We want a cover over the hinge of a steering tiller, so that fingers and sleeves stay out. Take the top of the round turret plate, on its axis, as zero; the hinge pin lies along y at z = 40.

Two upright lugs carry the pin. Their outer faces are at y = ±33.5 and their inner ones at ±27.5. Their highest corner is at x = 32, z = 78, and the pin's end reaches y = 38.4. Each lug has M5 threads at x = ±21, z = 11. Outside, a separate round base closes against the cover at y = ±42 and shares those screws.

The arm, 50 mm deep and 52 wide at the hinge, parks 8° behind upright and swings 72° further down to the rear. The cover must go on with the arm fitted. No load but knocks; 60 a year.

At 60 a year no mould pays, and the bosses and slot would be awkward in sheet metal, so I print the cover in PA12 with a 3 mm wall.

Its shape is half a drum lying across the turret. The lugs' highest corner is 84 mm from the datum, so the inside radius is 85 and the outside 88. The width is 84 mm to meet the base; inside, that leaves 0.6 mm beside the pin's end.

A 55 mm slot lets the arm through. It begins at x = 22, about 3 mm ahead of the parked arm, and runs over the top and down the rear to the edge. The open end also lets the cover slide on around the fitted arm.

The slot alone would let fingers and sleeves in. Behind the parked arm it leaves an opening 55 mm wide and about 100 mm long. With the arm down it is open ahead of the arm, which closes to 3 mm from the front edge as it rises. So a stout rubberised gaiter covers the whole slot. It grips the arm 100 mm up from the pin. It is 150 mm long at the rear, where the parked arm needs 135, and 130 mm at the front, where the lowered one needs 122. A seam down its rear opens, so that it too goes on with the arm fitted.

The gaiter is sewn to the cover's outside before the cover goes on, through 2 mm holes around the slot, about 11 mm apart. Beside the slot the wall is level for only 5.5 mm, too narrow for a row of screws. Once the cover is on and the seam is closed, a steel strap of 76 x 10 x 2 mm slides through the gaiter's rear hem. Two 4.2 mm tapping screws fix it across the open end, each in a 10 mm boss behind the wall. The lowered arm stays about 19 mm above the strap, so the gaiter is pleated there to fold up small.

The gaiter keeps out a finger that strays to the slot, but not one that is pushed hard into its folds while the arm rises. Nor does it save one that is pushed into the rear folds while the arm comes down: the 19 mm left above the strap are less than the 25 that a finger needs. The truck's manual has to warn of both.

Four bosses, 14 mm across, reach in from the side walls to the lugs. The M5 screws then clamp against solid nylon and don't bend the wall.

The model, in FreeCAD:

```python
"""Tiller cowl."""

import math

import FreeCAD as App
import Part
from FreeCAD import Vector

FORE = Vector(1, 0, 0)
FAR = Vector(0, 1, 0)
BOTH = (-1, 1)  # near side, far side


def grid(us, vs):
    return [(u, v) for u in us for v in vs]


def pair(v):
    return (-v, v)


SPINDLE_TOP = 937
TURRET_T = 8
TURRET_TOP = SPINDLE_TOP + TURRET_T
CLEVIS_Y = 33.5
COWL_R = 88
COWL_Y = 42
COWL_SCREWS = grid(pair(21), [956])
GAITER_STITCHES = [*grid(range(-80, 19, 7), pair(31)), *grid([18], range(-20, 21, 10))]  # degrees about y from the top, and y
STRAP_SCREWS = grid(pair(33), [6])


def drum(radius, y, r):
    """A round drum along y, from -y to y, with rounded rims."""
    k = r * (1 - math.sqrt(0.5))
    a = Vector(0, -y, 0)
    b = Vector(radius - r, -y, 0)
    c = Vector(radius, r - y, 0)
    d = Vector(radius, y - r, 0)
    e = Vector(radius - r, y, 0)
    f = Vector(0, y, 0)
    profile = Part.Wire([
        Part.LineSegment(a, b).toShape(),
        Part.Arc(b, Vector(radius - k, k - y, 0), c).toShape(),
        Part.LineSegment(c, d).toShape(),
        Part.Arc(d, Vector(radius - k, y - k, 0), e).toShape(),
        Part.LineSegment(e, f).toShape(),
        Part.LineSegment(f, a).toShape(),
    ])
    return Part.Face(profile).revolve(Vector(0, 0, 0), FAR, 360)


screws = [(x, z - TURRET_TOP) for x, z in COWL_SCREWS]

cowl = drum(COWL_R, COWL_Y, 9).cut(drum(COWL_R - 3, COWL_Y - 3, 6))
cowl = cowl.common(Part.makeBox(2 * COWL_R + 2, 2 * COWL_Y + 2, COWL_R + 1, Vector(-COWL_R - 1, -COWL_Y - 1, 0)))

# the arm's slot
slot = Part.makeBox(22 + COWL_R + 1, 55, COWL_R + 2, Vector(-COWL_R - 1, -27.5, -1))
corners = [e for e in slot.Edges if e.BoundBox.ZLength > 1 and abs(e.CenterOfMass.x - 22) < 0.01]
slot = slot.makeFillet(4, corners)
cowl = cowl.cut(slot)

rods = []
bores = []
for x, z in screws:
    for s in BOTH:
        rods.append(Part.makeCylinder(7, COWL_Y - 1 - CLEVIS_Y, Vector(x, s * CLEVIS_Y, z), FAR * s))
    bores.append(Part.makeCylinder(3, 2 * COWL_Y + 2, Vector(x, -COWL_Y - 1, z), FAR))
for turn, y in GAITER_STITCHES:
    t = math.radians(turn)
    way = Vector(math.sin(t), 0, math.cos(t))
    bores.append(Part.makeCylinder(1, 6, way * (COWL_R - 5) + Vector(0, y, 0), way))
for y, z in STRAP_SCREWS:
    rods.append(Part.makeCylinder(5, 12, Vector(2 - COWL_R, y, z), FORE))  # for the strap across the open end
    bores.append(Part.makeCylinder(3.3 / 2, 16, Vector(-COWL_R - 1, y, z), FORE))

cowl = cowl.multiFuse(rods).removeSplitter()
cowl = cowl.cut(bores).removeSplitter()

result = cowl
Part.show(result)
```
